Fixed to the rear end of a tailgate lock's core, this part turns the key's motion into a push on the latch's release lever. The core's tail is 10 mm in diameter with two flats 7.6 mm apart, parallel to x. Seen from the key's side with the tail's axis as origin, the lever's face waits at x = -9, y = -11.5 and is pushed towards +x as the core turns 40 degrees counter-clockwise. A fixed lug 5 mm wide, between radii of 8.6 and 10.4 mm at 90 degrees, must end the turn both ways. A return spring's hook of 1.2 mm wire arrives 8.2 mm from the axis at about -50 degrees. On assembly the part passes through a 27 mm hole with a 10 mm hole at (-11, -10) breaking into it. Torque reaches 1.5 N m in a damp place; 300,000 a year.

Everything here is a flat outline, so it is stamped from 2 mm S355 and zinc plated. The spring's hole is pierced first; the outline and the seat for the tail are then cut in one stroke, which keeps the finger's angle true to the flats.

The hub is 22.6 mm across and passes the 27 mm hole. The finger ends in a 2.5 mm radius centred at (-11.7, -11.5), which just fits the side hole. At rest it stands 0.2 mm off the lever, so the lever does not load the core. The round end lets it slide along the lever's face as both turn.

A notch 3.2 mm deep in the hub rides on the fixed lug. It is cut to the lug's width swept through 40 degrees, so its two flanks are the end stops. The seat is 0.1 mm larger than the tail. The 2 mm spring hole has about 2.1 mm of metal on both sides, slightly more than the thickness, so the punch does not burst the web.

CAD program (OpenSCAD, mm):

```openscad
// Cam.

$fn = 96;

T = 2;
RETURN_SPRING = [1.2, 6.3, 4.5, 9, 5.2, 5];
HOOK_HOLE_D = 2;
CAM_HOOK = atan2(RETURN_SPRING[1], RETURN_SPRING[4]);  // so that the straight leg lies along x
LUG_W = 5;
TAIL_D = 10;
TAIL_FLATS = 7.6;
CAM_HUB = 11.3;
CAM_TIP = [-11.7, -11.5];
CAM_TIP_R = 2.5;
NOTCH_H = 3.2;
KEY_TURN = 40;
RIM_R = 0.6;

function polar(r, angle) = r * [cos(angle), sin(angle)];

// The arc that rounds the corner b between its neighbours a and c.
function fillet(a, b, c, r, steps = 24) =
    let (
        u = (a - b) / norm(a - b),
        v = (c - b) / norm(c - b),
        half = acos(u * v) / 2,
        middle = b + (u + v) / norm(u + v) * r / sin(half),
        from = b + u * r / tan(half) - middle,
        start = atan2(from[1], from[0]),
        sweep = -sign(cross(u, v)) * (180 - 2 * half)
    )
    [for (i = [0:steps]) middle + polar(r, start + sweep * i / steps)];

// The room that a lug of this width sweeps as it turns to both sides of +x.
module fan(width, turn) {
    apex = -width / 2 / sin(turn / 2);
    d = polar(40, turn / 2);
    polygon([[apex, 0], [apex + d[0], -d[1]], [apex + d[0], d[1]]]);
}

function hook_reach(spring) = norm([spring[1], spring[4]]);

// The middle of the hole in which a hook bears, on its counter-clockwise (1) or clockwise (-1) side.
function hook_hole(spring, hook_angle, way, d = HOOK_HOLE_D) =
    polar(
        hook_reach(spring),
        hook_angle - way * (d - spring[0]) / 2 / hook_reach(spring) * 180 / PI
    );

// Its finger pushes the lever's paddle, and its notch rides on the housing's lug
module finger() {
    x = CAM_TIP[0];
    y = CAM_TIP[1];
    r = CAM_TIP_R;
    p = [[x + r, y - r], [x + r, y + 2.8], [0, 0], [-10.5, -2], [x - r, y + 2], [x - r, y - r]];
    polygon([
        each fillet(p[5], p[0], p[1], r - 0.05),
        each fillet(p[0], p[1], p[2], 1),
        p[2],
        p[3],
        each fillet(p[3], p[4], p[5], 5),
        each fillet(p[4], p[5], p[0], r - 0.05)
    ]);
}

module notch() {
    difference() {
        rotate(90 - KEY_TURN / 2) fan(LUG_W, KEY_TURN);
        circle(CAM_HUB - NOTCH_H);
    }
}

module tail() {
    intersection() {
        circle(TAIL_D / 2 + 0.05);
        square([2 * TAIL_D, TAIL_FLATS + 0.1], center = true);
    }
}

module hook() {
    translate(hook_hole(RETURN_SPRING, -CAM_HOOK, -1)) circle(HOOK_HOLE_D / 2);
}

module cam() {
    linear_extrude(T)
        difference() {
            // outer corners, then inner ones
            offset(r = RIM_R) offset(delta = -RIM_R)
                offset(r = -RIM_R) offset(delta = RIM_R)
                    difference() {
                        union() {
                            circle(CAM_HUB);
                            finger();
                        }
                        notch();
                    }
            tail();
            hook();
        }
}

cam();
```
